This shaft carries a small indoor robot's two rear wheels and takes their drive from one gear. From its middle, each side has in order a frame bearing of 8 mm bore from 38 to 45 mm, a spacer to 55, a one-way clutch bearing to 64 whose inner ring is driven by a 2 x 2 x 8 mm key standing 1 mm into it at most, a 1 mm washer, the wheel's bearings and spacer to 89, another washer, and an M8 lock nut 9.2 mm high; the gear has a 10.1 mm bore and a 3 mm cross pin 23 mm from the middle, on one side. The worst torque is 1.1 N m and the worst wheel load 24 N, 77 mm out, and the workshop makes one shaft a year.

The loads are small and the bearings set the diameters. At the frame bearing the bending is 24 x 35.5 = 852 N mm, or 17 MPa in an 8 mm journal. So I choose stainless 303 because it cuts freely on a small lathe and doesn't rust.

The middle is 10 mm thick, for the gear's bore. It ends in shoulders at 38 mm either side, and each nut clamps its whole row of rings and spacers against one of them. The journals are 7.98 mm, so that the bearings slide on by hand.

The shaft is 202 mm long, which leaves 1.8 mm beyond each nut. The M8 thread covers the last 12.5 mm and starts just before the outer washer. Centre holes let the tailstock hold the slender ends.

The keyways are milled 1.2 mm deep, centred 59.5 mm out under the clutches, and leave 0.2 mm over the key. The 3 mm pin hole is drilled in a jig.

The model, in build123d:

```python
"""Rear axle."""

from math import radians, tan
from build123d import *

WHEEL_W = 24
SLIP = 0.02  # a shaft is this much under its bearings' bore
AXLE_D, AXLE_THREAD_D = 10, 8
JOURNAL_D = AXLE_THREAD_D - SLIP
SHOULDER_X, AXLE_HALF = 38, 101
AXLE_CHAMFER = 0.9
EDGE_BREAK = 0.4
CENTRE_D = 3  # 60 degree centre holes
CENTRE_DEPTH = CENTRE_D / 2 / tan(radians(30))
B608, CLUTCH = (8, 22, 7), (8, 22, 9)  # bore, outside, width
SPACER_L = WHEEL_W - 2 * B608[2]
CLUTCH_X = SHOULDER_X + B608[2] + SPACER_L
KEY = 2
KEY_L = 8
KEY_SEAT = 1.2
KEY_X = CLUTCH_X + CLUTCH[2] / 2
IDLER_FROM = -18
GEAR_HUB_L = 10
PIN_D = 3
PIN_X = IDLER_FROM - GEAR_HUB_L / 2
ALONG_X = Rot(0, 90, 0)


def outline(points, radius=0, plane=Plane.XY):
    """A closed outline, its corners rounded."""
    with BuildSketch(plane) as sketch:
        Polygon(*points, align=None)
        if radius:
            fillet(sketch.vertices(), radius)
    return sketch.sketch


half = [(AXLE_D / 2, SHOULDER_X - EDGE_BREAK), (AXLE_D / 2 - EDGE_BREAK, SHOULDER_X), (JOURNAL_D / 2, SHOULDER_X), (JOURNAL_D / 2, AXLE_HALF - AXLE_CHAMFER),
        (JOURNAL_D / 2 - AXLE_CHAMFER, AXLE_HALF), (CENTRE_D / 2, AXLE_HALF), (0, AXLE_HALF - CENTRE_DEPTH)]
with BuildPart() as axle:
    revolve(outline(half + [(r, -z) for r, z in half[::-1]], plane=Plane.XZ), Axis.Z)
    with Locations(Pos(0, 0, -PIN_X) * ALONG_X):
        Cylinder(PIN_D / 2, 2 * AXLE_D, mode=Mode.SUBTRACT)
    with BuildSketch(Plane.YZ.offset(JOURNAL_D / 2 - KEY_SEAT)):
        with GridLocations(0, 2 * KEY_X, 1, 2):
            SlotOverall(KEY_L, KEY, rotation=90)
    extrude(amount=KEY, mode=Mode.SUBTRACT)

result = axle.part
```
